Please design the clamp that holds a drone's payload plate down on its rails at the front. There is one on each of the two rails, so 600 a year.

The plate is 3 mm thick and lies directly on the rail, a steel tube of 16 mm with a thin paint coat. From the rail's centreline, the plate has a 4.5 mm hole 13 mm to each side. Below the rail there is free room.

In flight the cargo presses the plate onto the rails. The clamp works when the aircraft tips over or is carried on its side: 50 kg then hangs on the clamps. Count on two of them, 245 N each. It must also keep the plate from sliding along the rail, in wash water and rain. The plate comes off for repairs.

Since the plate already rests on the rail, this part only has to pull the two together from below. A U-shaped block does it, with M4 screws coming down through the plate's holes into threads on both sides of the rail.

The section is the same all along, so I extrude it in 6061 and saw off 20 mm lengths; only the two holes are left to drill and tap. The slot is 16.4 mm wide, which leaves room for the paint, and its round floor fits under the tube. The top stays 0.2 mm short of the plate, so the screws squeeze the rail instead of closing metal on metal.

Under the rail 4 mm remain. With 245 N in the middle of the 26 mm between the screws, that is 1.6 N m over 53 mm³, or 30 MPa. The screws load it far more, since their whole pull bends this floor. At the 2 N m usual for M4 they pull 2.5 kN each, which would make 610 MPa, and 6061-T6 yields at 240. So tighten them to 0.5 N m only, in threadlocker: that is 625 N each and 150 MPa, or 180 MPa with the cargo hanging. The rail is then gripped with 1250 N, and with a friction of 0.15 above and below it, each clamp holds 375 N against sliding. The block is 36 mm wide, which leaves 3 mm outside each thread. Anodising keeps the water off.

CAD program (CadQuery, mm):

```python
"""Saddle."""

import cadquery as cq

SIDES = (1, -1)

PITCH = {4: 0.7}
DRILL_POINT = 0.3

BRACE_D = 16
SADDLE_L = 20
SADDLE_HALF = 18
SADDLE_H = 19
SADDLE_SCREW_X = 13
SADDLE_GAP = 0.2
SADDLE_SLOT = BRACE_D + 0.4  # room for the rail's coat


def drilled(d, depth, tapped):
    """What the drill and tap take out, downwards from the origin."""
    core = d - PITCH[d]
    return (
        cq.Workplane("XZ")
        .polyline([
            (0, 0),
            (d / 2, 0),
            (d / 2, -tapped),
            (core / 2, -tapped),
            (core / 2, -depth),
            (0, -depth - DRILL_POINT * core),
        ])
        .close()
        .revolve(360, (0, 0), (0, 1))
    )


saddle = (
    cq.Workplane("XY", origin=(0, 0, -SADDLE_H - 1))
    .box(2 * SADDLE_HALF, SADDLE_L, SADDLE_H + 1 - SADDLE_GAP, centered=(True, True, False))
    .faces("<Z").edges("|Y").fillet(4)
    .faces(">Z").edges("|Y").fillet(0.5)
)

slot = cq.Workplane("XZ").slot2D(2 * BRACE_D, SADDLE_SLOT, 90).extrude(SADDLE_L, both=True)
saddle = saddle.cut(slot)

screw_hole = drilled(4, 13, 10)
for side in SIDES:
    saddle = saddle.cut(screw_hole.translate((side * SADDLE_SCREW_X, 0, -SADDLE_GAP)))

result = saddle
```
